- Gives greasy hands a hold on a small tool's hard polypropylene handle.
- Datum: the neck's end face; distances run toward the tail.
- Edge land on the handle, at least 8.8 mm high, drafted 2° from the middle plane. Half-widths: 8.7 mm at 5, 9.95 at 18, 10.45 at 30.5 and 43, 9.7 at 54, 8.45 at 62, 5.5 at 68, closing at 71.2. As far as 62 it lies 1.8 mm below the handle's surface.
- Three channels across both faces, 2.8 mm wide, starting at 5, 30.5 and 54. Oval floors 18.6 x 13.6, 22.1 x 16.2 and 20.6 x 15.1 mm; the surface there is 21 x 16, 24.5 x 18.6 and 23 x 17.5.
- Must not peel under a twisting hand. Sees chain oil and degreaser.
- Quantity: 100,000 a year.

A soft piece that must not peel is best moulded in place, so this is a second shot of TPE, in a grade that bonds to polypropylene. Glue and a stretched sleeve would each add a hand operation.

The three ribs fill their channels flush with the handle's faces, nominally 1.2 mm thick, and end against the channel walls, so no thin edge is left to lift. A band runs round the edge and joins all three, which lets one gate fill the whole skin.

The band is a half-oval bead, 8.6 mm wide, so it stays on the 8.8 mm land. It is 2 mm high on a land sunk 1.8 mm, and so stands 0.2 mm proud where the fingers close. Resistance to oil and degreaser depends on the grade and has to be tested.

The model, in CadQuery:

```python
"""Grip skin. The soft second shot: three ribs, joined by the band."""

from math import radians, tan
import cadquery as cq

GRIP_WIDTHS = {0: 20, -5: 21, -18: 23.5, -30.5: 24.5, -43: 24.5, -54: 23, -62: 20.5, -67: 18, -72: 13}  # of its oval sections, by y
GRIP_OVAL, GRIP_DRAFT = 0.76, 2  # thickness over width
GRIP_TAIL = [(5.5, -68), (0, -71.2)]  # the core's outline round the hanging hole
RIB_Y, RIB_W = (-5, -30.5, -54), 2.8  # soft ribs across both faces
BAND_W, BAND_T = 8.6, 2  # the soft bead round the edge
BAND_SINK, RIB_T = 1.8, 1.2  # how deep the bead and the ribs lie in the core
EYE_Y = -65.8
GRIP_L, GRIP_W = -min(GRIP_WIDTHS), max(GRIP_WIDTHS.values())


def slope(degrees):
    return tan(radians(degrees))


def make_barrel():
    """The grip's outer form."""
    sections = [
        cq.Workplane("XZ", origin=(0, y, 0)).ellipse(width / 2, width * GRIP_OVAL / 2).val()
        for y, width in GRIP_WIDTHS.items()
    ]
    return cq.Workplane(obj=cq.Solid.makeLoft(sections))


def core_edge(z=0):
    """The core's outline at height z, from one side of the neck round the tail to the other."""
    lean = z * slope(GRIP_DRAFT)
    side = [(width / 2 - BAND_SINK - lean, y) for y, width in GRIP_WIDTHS.items() if y > EYE_Y]
    side += [(max(x - lean, 0), y + lean) for x, y in GRIP_TAIL]
    points = side + [(-x, y) for x, y in side[-2::-1]]
    return cq.Edge.makeSpline([cq.Vector(x, y, z) for x, y in points])


def make_band_room():
    """What lies outside the core's edge, behind the neck."""
    outlines = []
    for z in (0, GRIP_W / 2):
        edge = core_edge(z)
        neck = cq.Edge.makeLine(edge.endPoint(), edge.startPoint())
        outlines.append(cq.Wire.assembleEdges([edge, neck]))
    land = cq.Workplane(obj=cq.Solid.makeLoft(outlines))
    return (
        cq.Workplane("XY", origin=(0, RIB_Y[0] - 2 * GRIP_L, 0))
        .box(2 * GRIP_W, 2 * GRIP_L, GRIP_W / 2, centered=(True, False, False))
        .cut(land)
        .mirror("XY", (0, 0, 0), union=True)
    )


def make_rib_room(y):
    """What lies outside the floor of the rib's groove at y."""
    return (
        cq.Workplane("XZ", origin=(0, y, 0))
        .rect(2 * GRIP_W, 2 * GRIP_W)
        .ellipse(GRIP_WIDTHS[y] / 2 - RIB_T, GRIP_WIDTHS[y] * GRIP_OVAL / 2 - RIB_T)
        .extrude(RIB_W)
    )


def make_bead():
    """An oval bead along the core's edge; its outer half is the skin's band."""
    path = core_edge()
    start = cq.Plane(origin=path.startPoint(), xDir=(0, 0, 1), normal=path.tangentAt(0))
    return cq.Workplane(start).ellipse(BAND_W / 2, BAND_T).sweep(path)


barrel = make_barrel()
skin = make_bead().intersect(make_band_room())
for y in RIB_Y:
    skin = skin.union(barrel.intersect(make_rib_room(y)))

result = skin
```
